A crate gripper hangs two square bars, 35 mm wide, under a flat bracket plate. Four of these parts, each round an M10 bolt, hold the bars at their distance.

Between plate and bars there must be room for what is mounted there. Valves hang 30 mm down from the plate, and air cylinders rise 19.5 mm above the bars' top, partly under the valves. The two must not touch. Keep the distance under 60 mm, as it adds to the load's lever.

Two more of the same part stand on the robot's elbow and hold the end of a cable carrier, each with an M8 screw through it and a 2 mm washer below. There any length from 50 to 60 mm will do.

The bolts are tightened to about 40 kN. Sixty pieces a year, indoors.

Valves and cylinders take up 49.5 mm of the height. A length of 56 mm leaves 6.5 mm between them and stays below the limit. It also suits the cable carrier, so one part serves both places.

The form is a plain tube, turned from 6061 bar in two chuckings, which keeps both ends square and the lengths equal. Unequal lengths would bend the bars as the bolts are tightened.

The bore is 10.5 mm, close round the M10 bolt and loose round the M8. With 25 mm outside, the ring has 404 mm² of section, and 40 kN presses it with 99 MPa, well within what 6061-T6 bears. That diameter also stays inside the bar's 35 mm width. The outer edges are chamfered 0.5 mm.

CAD program (CadQuery, mm):

```python
"""Spacer."""

import cadquery as cq

LEAD_IN = 0.5
SPACER_D = 25
SPACER_BORE = 10.5
SPACER_L = 56

result = (
    cq.Workplane("XY")
    .circle(SPACER_D / 2)
    .extrude(SPACER_L)
    .edges("%CIRCLE")
    .chamfer(LEAD_IN)
    .faces(">Z")
    .workplane()
    .hole(SPACER_BORE)
)
```
